A rocking wheel bogie needs its geared side plate, 300 a year. From the wheel's axis, x forward and z up, it rocks 1.5° each way on a 14 mm pin in a 16 mm bush at (-320, -15). Wheel (2.1 kN) and tail castor (2.5 kN) load two such plates. M5 screws hold a nose bar at (52, -16), (52, 24); a tail block at (-402, -21), (-366, 15), (-384, 6), with 10 mm dowels at (-366, -21), (-402, 15); and an open gear case, x -119 to 34, z -30 to 35, at (26, 26), (26, -22), (-31, 27.5), (-31, -23), (-111, 27), (-111, -16). A 10 mm idler pin ends at (-43.4, 3.3). Cables need a 46 x 18 window at (-149, -13). Tie bars pass 6.5 mm outside the case's face. A floor spans x -290 to -205, its top at z = -28; a sheet behind x = -160 lies at z = 41.5. Ahead of the plate the floor begins again at x = 64, and the sheet at x = 66.

Only 6.5 mm lie between gear case and tie bars, so the plate is 5 mm thick and all eleven screws are countersunk. Strength has to come from height: 67 mm at the pivot.

There the wheel bends each plate with 2.1 kN x 320 mm / 2 = 336 N m. Through the bush hole that gives 336,000 / 2,455 = 137 MPa. A floor joint may double it, which mild steel would not stand. I use 42CrMo4 plate that is bought quenched and tempered.

The lower edge arches over the floor with 4 mm of room. At the floor's far end, 115 mm from the pivot, rocking takes 3 of them. The top edge lies 6.5 mm under the sheet when level; at the sheet's end, 160 mm from the pivot, rocking takes 4.2 of them.

The plate also closes the gear case and holds the free end of the idler pin. The castor's moment goes through the two dowels, and the screws only clamp. After laser cutting, the holes are drilled, countersunk and reamed in a jig.

The model, in build123d:

```python
"""Right gear cheek, drawn lying flat. The origin is on the wheel's axis at mid-thickness; x points forward, y is the brief's z, and +z is the outer face, where the screws are sunk.
Places that go through from_wheel are the robot's: their zero lies on the ground, 480 ahead of the wheel's axis and 40 below it."""

import math
from build123d import *

SIDES = (-1, 1)
CLEAR = {3: 3.4, 4: 4.5, 5: 5.5, 6: 6.6, 8: 9, 10: 11}
SUNK_HEAD = 2.24  # ISO 10642 head, in diameters
SNUG = 0.02
RAIL_LOW = 8
CASTOR_H = 65
PIN_Z = 44
BUSH_WALL = 1
WHEEL_X = -480
WHEEL_D = 80
WHEEL_Z = WHEEL_D / 2
MODULE = 1.5
PINION_TEETH = 22
IDLER_TEETH = 25
GEAR_TEETH = 33
MOTOR_RISE = 6
IDLER_WAY = MODULE * (GEAR_TEETH + IDLER_TEETH) / 2
PINION_WAY = IDLER_WAY + MODULE * (IDLER_TEETH + PINION_TEETH) / 2
TRAIN_ANGLE = 180 - math.degrees(math.asin(MOTOR_RISE / PINION_WAY))
IDLER_AT, PINION_AT = [(way * math.cos(math.radians(TRAIN_ANGLE)), way * math.sin(math.radians(TRAIN_ANGLE))) for way in (IDLER_WAY, PINION_WAY)]
CHEEK_T = 5
CASE_SCREWS = [(26, 26), (26, -22), (-31, 27.5), (-31, -23), (-111, 27), (-111, -16)]
HOUSING_PILOT = 40
HOUSING_PCD = 53
IDLER_STEM = 10
SWING_X = -800
SWING_Z = 25
SWING_D = 14
BAR_AT = (-428, PIN_Z)
BAR_PITCH = 40
BLOCK_X, BLOCK_LOW, BLOCK_PINS, BLOCK_SCREWS = (-892, -837), 10, [(-846, 19), (-882, 55)], [(-882, 19), (-846, 55), (-864, 46)]
BLOCK_PIN = (10, 20)
CHEEK_NOSE, CHEEK_TOP, CHEEK_ARCH = -419, 75, (-776, -665, 16)  # the arch spans the fork's floor: from x to x, height
CABLE_WINDOW_AT, CABLE_WINDOW = (-629, 27), (46, 18)


def grid(length, width):
    return [(e * length / 2, f * width / 2) for e in SIDES for f in SIDES]


def square(pcd):
    return grid(pcd / math.sqrt(2), pcd / math.sqrt(2))


def shifted(points, at):
    return [(at[0] + x, at[1] + y) for x, y in points]


def outline(points, radius=0, plane=Plane.XY):
    """A sketch through corner points, its corners rounded."""
    with BuildSketch(plane) as sketch:
        Polygon(*points, align=None)
        if radius:
            fillet(sketch.vertices(), radius)
    return sketch.sketch


def rod(d, z0, z1, points=((0, 0),), plane=Plane.XY, mode=Mode.ADD):
    with Locations(plane), Locations(*[(x, y, (z0 + z1) / 2) for x, y in points]):
        Cylinder(d / 2, abs(z1 - z0), mode=mode)


def bore(d, z0, z1, points=((0, 0),), plane=Plane.XY):
    rod(d, z0, z1, points, plane, Mode.SUBTRACT)


def countersunk(d, depth, points, plane):
    with Locations(plane), Locations(*points):
        CounterSinkHole(CLEAR[d] / 2, SUNK_HEAD * d / 2, depth, 90)


def facing(x, y, z, way, x_dir=None):
    return Plane((x, y, z), x_dir=x_dir or ((0, 1, 0) if way[0] else (1, 0, 0)), z_dir=way)


def from_wheel(points):
    return [(x - WHEEL_X, z - WHEEL_Z) for x, z in points]


BAR_SCREWS, HOUSING_SCREWS = [(0, e * BAR_PITCH / 2) for e in SIDES], square(HOUSING_PCD)
CHEEK_SCREWS = from_wheel(shifted(BAR_SCREWS, BAR_AT) + BLOCK_SCREWS)
geared = True
face = 1

back, sunk = BLOCK_X[0], facing(0, 0, face * CHEEK_T / 2, (0, 0, face))
x0, x1, arch = CHEEK_ARCH
over_floor = [(x0 - arch + RAIL_LOW, RAIL_LOW), (x0, arch), (x1, arch), (x1 + arch - BLOCK_LOW, BLOCK_LOW)]
corners = [(CHEEK_NOSE, BLOCK_LOW), (CHEEK_NOSE, CHEEK_TOP), (-830, CHEEK_TOP), (back, CASTOR_H), (back, RAIL_LOW), *over_floor]
with BuildPart() as plate:
    extrude(outline(from_wheel(corners), 4), CHEEK_T / 2, both=True)
    countersunk(5, CHEEK_T, [(x, face * y) for x, y in CHEEK_SCREWS + CASE_SCREWS * geared], sunk)
    bore(SWING_D + 2 * BUSH_WALL, -CHEEK_T, CHEEK_T, from_wheel([(SWING_X, SWING_Z)]))
    bore(BLOCK_PIN[0] + SNUG, -CHEEK_T, CHEEK_T, from_wheel(BLOCK_PINS))
    if geared:
        bore(IDLER_STEM, -CHEEK_T, CHEEK_T, [IDLER_AT])
        with BuildSketch():
            with Locations(from_wheel([CABLE_WINDOW_AT])):
                RectangleRounded(*CABLE_WINDOW, 8)
        extrude(amount=CHEEK_T, both=True, mode=Mode.SUBTRACT)
    else:
        countersunk(4, CHEEK_T, HOUSING_SCREWS, sunk)
        bore(HOUSING_PILOT + 0.3, -CHEEK_T, CHEEK_T)

result = plate.part
```
